A scissor lift's arms swing on fixed pins at the foot of its welded base. This part holds the outer end of one such pin. The datum is the pin's axis.

- The base plate's top is 52 mm below the axis.
- The base's side wall stands outboard. Between it and the shim on the swinging arm there are 40.5 mm.
- The pin is 69.9 mm in diameter and is put in from outside through the wall. Its flange has two 9 mm holes, 46 mm either side of the axis on a level line; the screws reach 11 mm past the wall.
- A second support, inboard of the arm, holds the pin's other end and must be in line.
- Level load along the base: 22 kN in each lift, and 65 kN once, when a falling table is caught.
- 240 pieces a year.

The gap beside the arm allows 40 mm of thickness, and I use all of it. On a 70 mm pin the rare 65 kN then presses with 65,000 / (70 × 40) = 23 MPa, so the pin needs no bush here; the arm turns on it, not the pin in the block.

The load acts 52 mm above the base plate. A foot 140 mm long keeps the bending there to 65 kN × 52 mm over 131,000 mm³, or 26 MPa. The same length leaves 35 mm of steel on either side of the bore, with room for two M8 threads, 16 mm deep, that hold the pin's flange. The block is 120 mm high, which leaves 33 mm over the bore.

It is a plain rectangle, so it is sawn from S355 flat bar and welded in. Rolled bar of 40 mm may be 1 mm too thick, and the gap has only 0.5 mm to spare, so a block that measures over 40 mm is first milled down to it on its inboard face. The seat is bored afterwards, in one line with the inboard support. If it were bored first, the pin would not pass through both after welding.

The part in CadQuery (millimetres):

```python
"""Pivot block. Origin on the pin's axis, y up, z along the pin and outboard."""

import cadquery as cq

DECK = 190
PAD = (710, 50, 20)
BASE_Z = DECK + PAD[2]
BASE_T = 15
BASE_TOP = BASE_Z + BASE_T
STUB_D = 35
CENTRE_D = 70
ROLLER = (STUB_D, 80, 29)  # NUTR 3580
TRACK = (30, 12)
PIVOT_Z = BASE_TOP + TRACK[1] + ROLLER[1] / 2
PIVOT_BLOCK = (40, 120, 140)
FOOT_SCREW = 46
PITCH = {3: 0.5, 4: 0.7, 5: 0.8, 6: 1, 8: 1.25, 10: 1.5, 12: 1.75, 16: 2, 20: 2.5}
LEAD_IN = 0.5
DRILL_POINT = 0.3  # of the diameter, at 118 degrees
SIDES = (1, -1)


def tap(body, d, depth, points):
    """Blind tapped holes: the thread, three pitches of tap drill under it, and the drill's point."""
    core, end = round(d - PITCH[d] + 0.01, 1), depth + 3 * PITCH[d]
    tool = (
        cq.Workplane("XZ")
        .polyline([(0, 0), (d / 2, 0), (d / 2, -depth), (core / 2, -depth), (core / 2, -end), (0, -end - DRILL_POINT * core)])
        .close()
        .revolve(360, (0, 0, 0), (0, 1, 0))
    )
    for p in points:
        body = body.cut(tool.translate(p))
    return body


def foot_bearing(w, h, l):
    """Stands on the base plate, origin on the pin's axis."""
    bore = cq.Workplane("XY").circle(CENTRE_D / 2).extrude(w / 2, both=True)
    return (
        cq.Workplane("XY", origin=(0, BASE_TOP - PIVOT_Z, 0))
        .box(l, h, w, centered=(True, False, True))
        .cut(bore)
        .edges("%CIRCLE")
        .chamfer(LEAD_IN)
    )


part = foot_bearing(*PIVOT_BLOCK)
result = tap(part, 8, 16, [(s * FOOT_SCREW, 0, PIVOT_BLOCK[0] / 2) for s in SIDES])
```
